Backbone of a fuse tube: it holds the arc-quenching liner, guides a sliding ferrule and plugs into a housing below. Datum: axis, and the seat of the housing's mouth at z = 0.

1. Liner: 13.2 mm outside, 9.5 mm bore, z = −51 to 75, fixed for life.
2. A brass ring contact, 22 mm across, closes the lower end at z = −57, also fixed.
3. Housing mouth: 28 mm bore, seat up to 39 mm across, a 2 mm seal cord at 34 to 38 mm. Two opposite notches, 5.1 and 3.6 mm wide, reach 15.8 mm from the axis and 10.3 mm down. A nut, on a thread that runs from the seat to 8 mm below it, clamps the tube down through the foot of a 26 mm sleeve, moulded on afterwards up to z = 153.
4. Ferrule bores of 22.3 and 18.3 mm slide 12 mm. Their lift spring, 18.4 mm inside, stands at z = 205 with 50 N.
5. A disc rests on the top end at z = 246.5.
6. A 12.5 mm collar must travel from the top down to the liner.
7. Opening pull: 200 N sideways at z = 150.

Liner and ring contact must never come loose in a blast of gas, so the tube is moulded round both. The resin is glass-filled, flame-retardant PBT.

The outside is 22 mm, which leaves 4.4 mm of wall round the liner. At z = 205 it steps down to an 18 mm stem, and the step is the lift spring's seat. The bore opens from 13.2 mm above the liner to 15 mm at the top. That clears the 12.5 mm collar and lets the core draw out upward.

A 39 mm flange, 3 mm thick, sits on the mouth on a flat cone, which gives its face draft. Below it a 27.4 mm land centres the tube in the 28 mm bore. Two unlike keys, 4.5 and 3 mm wide, allow only one position.

The pull makes 200 × 150 = 30 N m at the flange. With a section modulus of 910 mm³, the tube alone sees 33 MPa.

The part in build123d (millimetres):

```python
"""Core tube. z = 0 here lies 51 mm above the brief's datum: the seat of the housing's mouth is at z = -51."""

from build123d import *

MOULD_DRAFT = 1
CORE_D, TUBE_TOP = 22, 195.5
STEM_D, STEM_Z, NECK_END, MOUTH_Z, FLANGE_D, FLANGE_T = 18, 154, -108, -51, 39, 3
LINER_D, LINER_BORE, LINER_Z, CORE_BORE = 13.2, 9.5, (-102, 24), 15
KEYS, KEY_R, KEY_L = ((1, 4.5), (-1, 3)), 15.4, 10  # side and width: unlike, and so long that the nut catches only once they are in their notches
SEAT_FALL = 0.5  # flange and mouth meet on a flat cone, which gives the flange its draft
RING_T = 4
THROAT_D = 8.8
FINGER_SEAT_D = 10.5
CLIP_T = 0.91
RING_COLLAR = 15
EXHAUST_BORE = (21.5, 26, 28)


def outline(corners):
    with BuildSketch() as sketch:
        Polygon(*[c[:2] for c in corners], align=None)
        for x, y, radius in (c for c in corners if len(c) > 2):
            fillet(sketch.vertices().sort_by_distance((x, y))[0], radius)
    return sketch.sketch.face()


def box_outline(x0, x1, z0, z1, *radius):
    return outline([(x0, z0, *radius), (x1, z0, *radius), (x1, z1, *radius), (x0, z1, *radius)])


def spun(corners):
    """A body of revolution about z from corners (r, z)."""
    return Solid.revolve(Plane.XZ * outline(corners), 360, Axis.Z)


def raised(face, start, end, taper=0, edge=0):
    """A face in xy extruded from z = start to end, leaning in by taper, its last edge rounded."""
    body = Solid.extrude(face, (0, 0, abs(end - start)))
    if taper:
        body = body.draft(body.faces().sort_by(Axis.Z)[1:-1], Plane.XY, taper)
    if edge:
        body = body.fillet(edge, body.faces().sort_by(Axis.Z)[-1].edges())
    return Pos(0, 0, start) * (body if end > start else body.mirror(Plane.XY))


def side(face, start, end, taper=0, edge=0):
    """A side outline (x, z) extruded from y = start to end."""
    return Plane.XZ * raised(face, -start, -end, taper, edge)


RING_MOUTH = FINGER_SEAT_D / 2 + 1.25  # radius of the ring contact's flared lower opening
RING_CONTACT = [(RING_COLLAR / 2, -RING_T), (CORE_D / 2 - 1.6, -RING_T), (CORE_D / 2, 1.6 - RING_T), (CORE_D / 2, 0), (7, 0), (7, 3), (8, 3), (8, LINER_Z[0] - NECK_END),
                (LINER_BORE / 2, LINER_Z[0] - NECK_END), (THROAT_D / 2, 3), (THROAT_D / 2, 0), (FINGER_SEAT_D / 2, 0), (FINGER_SEAT_D / 2, -1.5), (RING_MOUTH, -RING_T)]


def make_ring_contact():
    under = -RING_T - CLIP_T
    with BuildPart() as part:  # with the collar at its lower end rolled outward
        add(spun([*RING_CONTACT, (RING_MOUTH, under - 0.7), (RING_COLLAR / 2 + 0.4, under - 0.7), (RING_COLLAR / 2 + 0.8, under), (RING_COLLAR / 2, under)]))
    return part.part


r, top, land, guide = CORE_D / 2, MOUTH_Z + FLANGE_T, MOUTH_Z - 4, EXHAUST_BORE[-1] / 2 - 0.3
with BuildPart() as part:
    add(spun([(LINER_D / 2, NECK_END), (r, NECK_END), (r, land - 2.5), (guide, land), (guide, land + 1.5), (r, land + 2), (r, MOUTH_Z - SEAT_FALL), (FLANGE_D / 2, MOUTH_Z),
              (FLANGE_D / 2, top - 0.5), (r, top), (r, STEM_Z), (STEM_D / 2, STEM_Z), (STEM_D / 2, TUBE_TOP), (CORE_BORE / 2, TUBE_TOP), (LINER_D / 2, LINER_Z[1])]))
    for way, width in KEYS:
        add(side(box_outline(-width / 2, width / 2, MOUTH_Z - KEY_L, MOUTH_Z + 1), way * (r - 1), way * KEY_R, MOULD_DRAFT, 1))
    add(Pos(0, 0, NECK_END) * make_ring_contact(), mode=Mode.SUBTRACT)

result = part.part
```
